Base of a floor-standing laboratory cabinet, 710 mm wide and 550 mm deep, that rolls on castors. Datum: front left corner on the floor; x right, y back, z up.

- Carries the filled machine, 2.0 kN, with its top face at z = 65.
- Two castor rails, 84 mm wide, join it from below at y = 100 and 470.
- The rear castors swivel about y = 470 with a trail of 12 mm. Their 38 mm wheels touch the floor at y = 482, or at y = 458 when the machine is pulled backwards. To pass sills the machine is tilted back 30° on them.
- Six M5 screws hold the cabinet, driven from above with no access below: x = 12 and 698; y = 48, 285 and 522.
- Two 5 mm door rods, threaded M5 at the foot, stand at (8, 10) and (702, 10).
- Two levelling feet, 30 mm across and 26 mm high, at (22, 22) and (688, 22), are turned by hand in M10 sockets welded under the plate.
- Front and sides hide the castors as far as the tilt allows, at least 5 mm off the floor.
- Spilt solvent may reach it.
- 600 a year.

The plinth has to carry 2.0 kN, hide the castors and still let the machine tilt. It is one 2 mm sheet of stainless 304, laser-cut and folded, left bare because solvent would attack a coating.

Skirts 57 mm deep at the front and sides stiffen the plate and end 8 mm above the floor. At that height the rear corner would touch after a tilt of only atan(8 / 68) = 7°. The side skirts therefore rise from y = 400 towards the back, and the rear flange is only 10 mm deep. Its edge at z = 55 allows about atan(55 / 68) = 39° while the wheels stand at y = 482.

The wheels at y = 458 set the flange's depth. Tilted by 30° about the axles, 19 mm up, the rear edge comes to 19 + 36 cos 30° - 92 sin 30° = 4 mm above the floor. A 15 mm flange would come to 19 + 31 cos 30° - 92 sin 30° = -0.2 mm and scrape it. The side skirts' lower corners, at z = 40 for y = 522 and z = 55 for y = 544, stay 5 and 7 mm clear.

Notches 40 mm wide and 42 mm deep open the front corners up to z = 50, so fingers reach the feet from the front and the side. The laser leaves the cut edges sharp, so 0.3 mm is brushed off all of them but the rims of the six 6.4 mm holes, where the pressed-in nuts need that metal to grip. The program draws the edges square.

The six 6.4 mm holes take pressed-in M5 nuts, since nobody can hold a loose nut below. The door rods screw into tapped M5 holes. Each side skirt also has a 13 mm hole for a plug.

The part in CadQuery (millimetres):

```python
"""Plinth."""

from math import sqrt
import cadquery as cq

W, D = 710, 550
PLINTH_Z, PLINTH_T, SKIRT_Z = 65, 2, 8
PIVOTS = [(8, 10), (W - 8, 10)]
ROD_D = 5
PLUG_AT, PLUG_D = (480, 48), 13
CLINCH = {4: (5.4, 7.9), 5: (6.4, 8.7)}  # shank and body of the clinch nuts, by their thread
BASE_SCREWS = [(x, y) for x in (12, W - 12) for y in (48, 285, 522)]

ZONE = 2 * PLINTH_T  # outside radius of the bends
BEND_Z = PLINTH_Z - ZONE
LAP = PLINTH_T + 0.2  # the side flanges stop short of the front and rear ones


def bent_sheet(plane, origin, width, length):
    """The top sheet with a bend along both edges, extruded from its section."""
    outer, inner = ZONE * sqrt(0.5), PLINTH_T * sqrt(0.5)
    return (
        cq.Workplane(plane, origin=origin)
        .moveTo(0, BEND_Z)
        .threePointArc((ZONE - outer, BEND_Z + outer), (ZONE, PLINTH_Z))
        .lineTo(width - ZONE, PLINTH_Z)
        .threePointArc((width - ZONE + outer, BEND_Z + outer), (width, BEND_Z))
        .lineTo(width - PLINTH_T, BEND_Z)
        .threePointArc((width - ZONE + inner, BEND_Z + inner), (width - ZONE, PLINTH_Z - PLINTH_T))
        .lineTo(ZONE, PLINTH_Z - PLINTH_T)
        .threePointArc((ZONE - inner, BEND_Z + inner), (PLINTH_T, BEND_Z))
        .close()
        .extrude(length)
    )


def block(a, b):
    """A box between its low and high corners."""
    return cq.Workplane("XY", origin=a).box(*(q - p for p, q in zip(a, b)), centered=False)


# Cut edges are drawn square; 0.3 mm is brushed off all but the rims of the clinch nuts' holes.
plinth = (
    bent_sheet("YZ", (ZONE, 0, 0), D, W - 2 * ZONE)
    .union(bent_sheet("XZ", (0, D - ZONE, 0), W, D - 2 * ZONE))
    .union(block((0, 0, SKIRT_Z), (W, PLINTH_T, BEND_Z)))
    .union(block((0, D - PLINTH_T, PLINTH_Z - 10), (W, D, BEND_Z)))
    .union(block((0, LAP, SKIRT_Z), (PLINTH_T, D - LAP, BEND_Z)))
    .union(block((W - PLINTH_T, LAP, SKIRT_Z), (W, D - LAP, BEND_Z)))
)

for x in (0, W):
    plinth = plinth.cut(block((x - 40, -1, 0), (x + 40, 42, 50)))

# room to tilt the cabinet by 30 degrees on its rear wheels, whichever way they trail
plinth = plinth.cut(
    cq.Workplane("YZ")
    .polyline([(392, 0), (D, 0), (D, 55), (D - 6, 55), (522, 40), (418, 27)])
    .close()
    .extrude(W)
)

plinth = plinth.cut(cq.Workplane("YZ").center(*PLUG_AT).circle(PLUG_D / 2).extrude(W))

top = cq.Workplane("XY", origin=(0, 0, PLINTH_Z))
plinth = plinth.cut(top.pushPoints(BASE_SCREWS).circle(CLINCH[5][0] / 2).extrude(-ZONE))
plinth = plinth.cut(top.pushPoints(PIVOTS).circle(ROD_D / 2).extrude(-ZONE))  # M5

result = plinth
```
